An airborne laser scanner looks out through a glass window on a sloping face of its PC-ABS case, and something has to hold and seal that glass and the metal frame round it, against rain and from -10 °C up to 70 °C in the sun. Measured down the slope from its upper edge, the opening in the case runs from 20.3 to 38.5 mm and is 80.4 mm wide; the glass runs from 17.3 to 40.7 mm, 90.2 mm wide above and 86.6 mm below, and the frame's outer edge from 14 to 44 mm, 95.2 mm wide above and 90.8 mm below. The joint carries only the weight of glass and frame, and 120 sets are built a year.

Plastic grows more than glass. Over half the window's width, 45 mm x 70 millionths x 50 K, the case gains about 0.16 mm on the glass at each end. A hard glue line would load the glass or peel, so I use double-sided foam tape. At 0.5 mm thick it takes up that movement as a shear of about a third of its thickness.

One closed ring holds both parts and seals in a single step, with no corner joints to leak. It is cut by laser between its liners.

The outside stays 0.3 mm within the frame's edge, so no sticky rim collects dust. The opening is 81 x 18.8 mm, just larger than the hole in the case, and keeps the foam out of the beam. The glass then rests on 2.7 mm of tape above, 1.9 mm below and more at the sides. The strip below is the narrowest part of the seal and the place to look first in a spray test.

CAD program (FreeCAD, mm):

```python
"""Window tape. Double-sided foam tape: it seals the scan window, and lets the case grow under glass and bezel"""

import math
import FreeCAD as App
import Part
from FreeCAD import Vector

WINDOW_TAPE_T = 0.5


def outline(points):
    """A face through the corners (x, y, radius)."""
    corners, edges = [], []
    for k, (x, y, r) in enumerate(points):
        here = Vector(x, y, 0)
        a, b = ((Vector(q[0], q[1], 0) - here).normalize() for q in (points[k - 1], points[(k + 1) % len(points)]))
        half = a.getAngle(b) / 2
        reach = r / math.tan(half)
        middle = here + (a + b).normalize() * (r / math.sin(half) - r)
        corners.append([here + a * reach, middle, here + b * reach])
    for this, following in zip(corners, corners[1:] + corners[:1]):
        edges.append(Part.Arc(*this).toShape())
        edges.append(Part.LineSegment(this[-1], following[0]).toShape())
    return Part.Face(Part.Wire(edges))


def oblong(xs, ys, r):
    return outline([(xs[0], ys[0], r), (xs[1], ys[0], r), (xs[1], ys[1], r), (xs[0], ys[1], r)])


tape = outline([(47.3, 14.3, 2), (45.1, 43.7, 2), (-45.1, 43.7, 2), (-47.3, 14.3, 2)]).extrude(Vector(0, 0, WINDOW_TAPE_T))
tape = tape.cut(oblong((-40.5, 40.5), (20, 38.8), 2).extrude(Vector(0, 0, WINDOW_TAPE_T)))

result = tape
Part.show(result)
```
